On a vertical lathe the saddle runs up and down a column's box ways. A guard on the saddle covers the ways just above it. This cover closes what the guard leaves open.

Datum: the ways' front faces and upper ends, in mm.
- Ways: 1,120 across and 60 thick. The column stands 100 behind their faces. Between the ways' backs and the column, their outer sides are undercut by 40.
- Guard: 1,160 across, 430 high, front 12 forward. Its sides run back to 85 behind and end in lips turned in by 14. Its top edge travels from 388 below the ways' ends to 432 above.
- A fixed wall, 22 behind the faces, rises 465 above the ways' ends.
- Keep the ways covered at every saddle position, and close the top between guard and wall.
- Follow the saddle at 7 m/min without a drive, and never fall off.
- Stay within 50 forward of the ways.
- Coolant and hot chips all day.
- 20 a year.

The guard can carry this cover. The top flange lies on the guard's upper edge and rides with it. When the guard sinks below the ways' ends, the flange lands on them and the cover stays there. The flange is therefore 44 mm deep: it reaches from the front, 24 mm forward, to 20 mm over the ways, and stops 2 mm short of the fixed wall.

The front is 428 mm high. With the guard at its lowest, 428 − 2 − 388 = 38 mm still overlap.

The sides clear the guard by 0.3 mm each. Their 36 mm lips pass round the guard's lips and reach 13.7 mm behind the ways, to keep the cover from coming off forward. A 14 mm lip would end outside the ways. The lower edge is turned in to 2.3 mm from the guard.

The lips' inner edges are folded forward by 20 mm, because plain lips would catch too late. They would stand 85.3 − 60 = 25.3 mm behind the ways' backs, but the flange lies only 20 mm on the ways' ends. With the guard at its lowest, the play in the 38 mm overlap would let the top lean 0.3 + 388 × (2.3 + 0.3) / 38 = 27 mm forward, so the flange could slip off and the cover drop. The folded edges catch after 87.3 − 20 − 60 = 7.3 mm, with 12.7 mm of the flange still on the ways.

I cut and fold it from 2 mm stainless 304. It needs no paint, which the guard would rub off.

The model, in CadQuery:

```python
"""Upper leaf: x runs forward from the ways' faces, y across from their middle, and z up from the leaf's own lower edge."""

import cadquery as cq

WAYS_SPAN, WAYS_THICK = 1120, 60
T = 2
LEAF_STEP = 12
LEAF_PLAY = 0.3
UPPER_LEAF_L, UPPER_LEAF_LAP, UPPER_LEAF_LIP = 428, 20, 36  # it rides on the guard until its top lands on the ways' ends; its lips reach behind the ways
UPPER_LEAF_CATCH = 20  # the lips' inner edges are folded forward by this, to meet the ways' backs before the top slips off

face = 2 * LEAF_STEP
half = WAYS_SPAN / 2 + 20 + T + LEAF_PLAY
depth = 2 * LEAF_STEP + WAYS_THICK + 25 + T + LEAF_PLAY
bend = 2 * T  # outer radius of the bends; the inner one is T


def block(xs, y, zs):
    """Box between two x and two z, reaching y to either side."""
    return (
        cq.Workplane("XY", origin=(xs[0], 0, zs[0]))
        .box(xs[1] - xs[0], 2 * y, zs[1] - zs[0], centered=(False, True, False))
    )


# Front with its sides and the lips behind the ways, whose inner edges are folded forward
back = face - depth
lip_end = half - UPPER_LEAF_LIP
catch = back + UPPER_LEAF_CATCH
notch = catch + 2 * bend  # the folds are drawn as the sides of a notch, whose floor is then cut away
zs = (bend, UPPER_LEAF_L - bend)
sides = (
    block((back, face), half, zs)
    .cut(block((back - 1, notch), lip_end, zs))
    .edges("|Z").fillet(bend)
    .cut(
        block((back + T, face - T), half - T, zs)
        .cut(block((back, notch + T), lip_end + T, zs))
        .edges("|Z").fillet(T)
    )
    .cut(block((catch, notch + 2 * T), lip_end + 2 * T, zs))
)

# Front with its bottom and top flanges
top_end = -UPPER_LEAF_LAP
bottom_end = face - (LEAF_STEP - T - LEAF_PLAY)
ends = (
    block((top_end, face), half - bend, (0, UPPER_LEAF_L))
    .edges("|Y and >X").fillet(bend)
    .cut(
        block((top_end - 1, face - T), half, (T, UPPER_LEAF_L - T))
        .edges("|Y and >X").fillet(T)
    )
    .cut(block((top_end - 1, bottom_end), half, (-1, 2 * T)))
)

result = sides.union(ends)
```
